- Closes a service opening in the back of a reception robot and lets the electronics behind it breathe.
- Opening: 104 wide, 281 high, in a flat plastic wall. Its middle is the datum.
- M4 threads behind the wall at ±55 mm across and ±159 mm up.
- It carries a fan, 60 × 60 × 15 mm, on the inside, 94 mm above the datum; fan holes on a 50 mm square. Air needs a second way through low down.
- IP20: no finger may get in.
- Opened by a technician with a hex key.
- 100 a year, painted to match the wall.

Everything here is flat, so the hatch is one piece routed from 3 mm ABS sheet, painted. A 3 mm cutter passes through every slot and hole. A laser would melt the edges, and its fumes from ABS contain hydrogen cyanide.

At 134 × 344 mm it overlaps the opening by 15 mm at the sides and about 31 mm at top and bottom, where the screws go. The corners are rounded to 12 mm.

The vents are slots 4 mm wide, far below the 12.5 mm of the finger test. Five of them, 44 mm long, lie inside the fan's round mouth. Six longer ones, 80 mm, lie low in the hatch and give about 1,900 mm² of open area, twice that at the fan, so the lower vents don't choke it.

The fan is screwed to the hatch itself, through four 4.5 mm holes. It comes away with the hatch and leaves the opening free for a hand.

The model, in CadQuery:

```python
"""Hatch. y runs up the wall, and the opening's middle, the brief's datum, is at y = 221; the face at z = 0 lies on the wall."""

import cadquery as cq


def grid(a, b, at=(0, 0)):
    """The four corners of a rectangular hole pattern."""
    return [(at[0] + i * a / 2, at[1] + j * b / 2) for i in (-1, 1) for j in (-1, 1)]


SHELL = 3
CLEAR = {3: 3.4, 4: 4.5, 5: 5.5, 6: 6.6, 8: 9}  # ISO 273
BACK_BRACKETS = (62, 380)
HATCH_HOLES = 110
HATCH_W = 134
FAN_UP = 315
FAN_HOLES = 50

HATCH_SCREWS = [(k * HATCH_HOLES / 2, up) for up in BACK_BRACKETS for k in (-1, 1)]
HATCH_UP = sum(BACK_BRACKETS) / 2

hatch = (
    cq.Workplane("XY")
    .center(0, HATCH_UP)
    .rect(HATCH_W, BACK_BRACKETS[1] - BACK_BRACKETS[0] + 26)
    .extrude(SHELL)
    .edges("|Z")
    .fillet(12)
)

cuts = (
    cq.Workplane("XY")
    .pushPoints(HATCH_SCREWS + grid(FAN_HOLES, FAN_HOLES, (0, FAN_UP)))
    .circle(CLEAR[4] / 2)
    .extrude(SHELL)
    .pushPoints([(0, FAN_UP + 8 * k) for k in range(-2, 3)])
    .slot2D(44, 4)
    .extrude(SHELL)
    .pushPoints([(0, BACK_BRACKETS[0] + 45 + 8 * k) for k in range(6)])
    .slot2D(80, 4)
    .extrude(SHELL)
)

result = hatch.cut(cuts)
```
